- Stops the outer housing of a slip-ring swivel from turning with a robot's tool.
- Datum: front face of the fixed reducer flange; x runs forward along the tool's axis.
- At x = 0: two of the reducer's own M8 screws, on a 174 circle and 14.4 apart, may be used. A nose of 160 diameter stands forward from this face, and the face itself ends at 188 diameter. The next reducer screw on either side keeps its head, which leaves 29.8 free between the two heads.
- Between: a turning flange of 200 diameter, x = 35 to 58, must run free.
- At x = 70: a flat pad on the swivel housing, 112.5 from the axis, with two M6 threads 14 apart across x.
- Load: allow for a hose pulling 100 N at 410 mm from the axis. That is 41 N m, or 365 N sideways at the pad.
- Indoors, wood dust. 1,500 a year.

One face looks forward and the other outward, at right angles, so a slice of standard steel angle does the job. It is sawn 28 mm wide off 80 × 80 × 8 section, milled back to 40 mm on one leg, drilled in a jig and zinc-plated. Section rolled to 80 × 40 won't do: its short leg may be 1 mm too long and foul the reducer's nose, and its rounded toe would leave about a third of each M8 head without a seat.

The 80 mm leg reaches forward to the pad and ends 10 mm beyond the centres of the M6 holes. Its inner face lies 112.5 mm from the axis, so the turning flange passes with 12.5 mm to spare.

The 40 mm leg is the foot. It ends about 0.6 mm from the reducer's nose, so no longer leg would fit. Its two 9 mm holes lie 33.8 mm from the heel and leave only 1.7 mm of edge. That is the weak spot, accepted because the load is small.

Sideways, 365 N at 70 mm bends the 8 × 28 section with 26 N m, about 24 MPa. The same 26 N m twists the foot where it stands out past the reducer's flange: about 52 MPa in shear, equal to 90 MPa in tension. That is the highest stress, and mild steel yields at 235 MPa.

The part in CadQuery (millimetres):

```python
"""Swivel stay. x = 0 is the front face of the reducer's flange; y runs inward from the outer face of the long leg, and the tool's axis lies at y = 120.5, z = 0."""

import math
import cadquery as cq

CLEARANCE = {3: 3.4, 4: 4.5, 5: 5.5, 6: 6.6, 8: 9, 10: 11, 12: 13.5, 16: 17.5, 20: 22, 24: 26}


def polar(radius, angle, centre=(0, 0)):
    return (centre[0] + radius * math.cos(math.radians(angle)), centre[1] + radius * math.sin(math.radians(angle)))


SWIVEL_D = 225
STAY, STAY_W = (80, 40, 8), 28
STAY_R = SWIVEL_D / 2 + STAY[2]
STAY_FOOT_SPOTS = [polar(87, 180 + a, (STAY_R, 0)) for a in (-4.75, 4.75)]  # (y, z)

long, short, wall = STAY
stay = (
    cq.Workplane("XY")
    .polyline([(0, 0), (long, 0), (long, wall), (wall, wall), (wall, short), (0, short)])
    .close()
    .extrude(STAY_W / 2, both=True)
)

reducer_screws = cq.Workplane("YZ").pushPoints(STAY_FOOT_SPOTS).circle(CLEARANCE[8] / 2).extrude(wall)
swivel_screws = cq.Workplane("XZ").pushPoints([(70, -7), (70, 7)]).circle(CLEARANCE[6] / 2).extrude(-wall)

result = stay.cut(reducer_screws).cut(swivel_screws)
```
